- The part closes the instrument head of a driverless truck from below and carries a depth camera of 0.3 kg.
- The head is a hood of 2.28 mm sheet, 495.4 mm wide inside. From its open rear to the inside of its front face are 156.7 mm. The part stays in there for good.
- Distances from the rear edge: two M4 camera screws from below at 138 mm, 30 mm either side of the middle; a 22 mm cable bush at 140 mm, 232 mm off the middle, to the left as seen from the rear.
- A lid closes the rear. Its four M4 screws are 95 and 185 mm either side of the middle, 14 mm above the floor's underside, and are turned from outside.
- Before the lid goes on, a laser unit reaching 53 mm to one side of the middle and 63 mm to the other slides in from the rear, 3 mm above the floor.
- 300 a year.

Floor and lid fixing can be one piece: a sheet with its rear edge folded up 21 mm. It is DC01 of 2.28 mm, like the hood, so the welds join equal gauges and the sheet can hold self-clinching M4 nuts.

A full-width lip would block the laser unit, which passes only 3 mm above the floor. The lip is therefore cut away for 150 mm in the middle. It is also cut away at both ends, which keeps the bend clear of the hood's sides. Two lips of 130 mm remain, each with two nuts.

Beside the lips, reliefs 3 mm wide run 7 mm into the floor, past the bend, so the fold starts from clean edges. If the floor were cut back that far wherever the lip is missing, the head would be open below: with the lid on, slots 7 mm wide would remain, 150 mm long in the middle and 43 mm at each end. The flat floor therefore runs on there to 0.5 mm from the lid, and only that gap and the four reliefs stay open.

The camera's screws pass plain 4.5 mm holes, and the cable's hole lies in the front corner. The outline's edges are brushed on the flat blank, because hands reach in here, and the piece is then folded.

CAD program (build123d, mm):

```python
"""Head floor, drawn where it sits in the truck: its rear edge is x = 186, its underside z = 1755, and the middle y = 0."""

import math
from build123d import *

HEAD_T = 2.28
EDGE_BREAK = 0.3  # where a hand meets a piece that is too large to tumble, its cut edges are brushed on the flat blank
CLEAR = {3: 3.4, 4: 4.5, 5: 5.5, 6: 6.6, 8: 9, 10: 11}  # clearance holes by thread
CLINCH = {4: (5.4, 7.9), 5: (6.4, 8.7)}  # hole and body of the self-clinching nuts, by thread
SIDES = (-1, 1)  # the near side, then the far side
TOWER_REAR = 186
TOWER_FRONT = 345
TOWER_Y = 250
HEAD_WAY = (326, 232)
HEAD_FLOOR = 1755
HEAD_BEND = 3
LID_SCREWS, LID_LIP, LID_SCREW_Z = (-185, -95, 95, 185), 21, HEAD_FLOOR + 14
LID_GAP, LIP_RELIEF = 0.5, 3  # from the flat floor to the lid, and the width of the bend reliefs beside the lips
CAMERA_X = 330
CAMERA_PITCH = 60


def outline(points, radius=0):
    """A polygon, drawn anticlockwise, with all its corners rounded."""
    area = sum(a[0] * b[1] - a[1] * b[0] for a, b in zip(points, [*points[1:], points[0]]))
    with BuildSketch() as shape:
        Polygon(*(points if area > 0 else points[::-1]), align=None)
        if radius:
            fillet(shape.vertices(), radius)
    return shape.sketch


def window(x0, x1, y0, y1, radius=0):
    return outline([(x0, y0), (x1, y0), (x1, y1), (x0, y1)], radius)


def holes(d, *places):
    with BuildSketch() as shape:
        with Locations(*places):
            Circle(d / 2)
    return shape.sketch


def head_floor_blank():
    y, t, rear = TOWER_Y - HEAD_T, HEAD_T, TOWER_REAR + LID_GAP
    bend, knee, top = TOWER_REAR + t + HEAD_BEND, HEAD_FLOOR + t + HEAD_BEND, HEAD_FLOOR + LID_LIP  # the lips bend between x = bend and z = knee
    root = bend + 2  # the reliefs end here, past the bend
    half = [(TOWER_FRONT - t, y), (rear, y), (rear, 205 + LIP_RELIEF), (root, 205 + LIP_RELIEF), (root, 205),
            (bend, 205), (bend, 75), (root, 75), (root, 75 - LIP_RELIEF), (rear, 75 - LIP_RELIEF)]
    with BuildPart() as floor:
        with BuildSketch(Plane.XZ):  # the lip and its bend
            with BuildLine():
                RadiusArc((TOWER_REAR, knee), (bend, HEAD_FLOOR), -HEAD_BEND - t)
                Line((bend, HEAD_FLOOR), (bend, HEAD_FLOOR + t))
                RadiusArc((bend, HEAD_FLOOR + t), (TOWER_REAR + t, knee), HEAD_BEND)
                Polyline((TOWER_REAR + t, knee), (TOWER_REAR + t, top), (TOWER_REAR, top), (TOWER_REAR, knee))
            make_face()
        extrude(amount=y, both=True)
        with BuildSketch(Plane.XY.offset(HEAD_FLOOR)):  # two lips are left for the lid; the laser goes in between them
            for y0, y1 in ((-y - 1, -205), (-75, 75), (205, y + 1)):
                add(window(TOWER_REAR, root, y0, y1))
        extrude(amount=LID_LIP, mode=Mode.SUBTRACT)
        with BuildSketch(Plane.XY.offset(HEAD_FLOOR)):  # where there is no lip, the flat floor runs on to the lid and closes the head
            add(outline(half + [(a, -b) for a, b in half[::-1]]))
            add(holes(CLEAR[4], *[(CAMERA_X - 6, k * CAMERA_PITCH / 2) for k in SIDES]), mode=Mode.SUBTRACT)
            add(holes(22, HEAD_WAY), mode=Mode.SUBTRACT)
        extrude(amount=t)
        with BuildSketch(Plane.YZ.offset(TOWER_REAR)):
            add(holes(CLINCH[4][0], *[(y, LID_SCREW_Z) for y in LID_SCREWS]))
        extrude(amount=t, mode=Mode.SUBTRACT)
    return floor.part


blank = head_floor_blank()
t = HEAD_T
bores = ()

across = lambda edge: abs(edge.length - t) < 0.001
with BuildPart() as sheet:
    add(blank)
    cuts = sheet.faces().filter_by(lambda face: any(map(across, face.edges())))
    mouths = [edge for edge in cuts.edges() if edge.is_closed and round(edge.length / math.pi, 1) in bores]
    chamfer([edge for edge in cuts.edges() if not across(edge) and not edge.is_closed] + mouths, EDGE_BREAK)

result = sheet.part
```
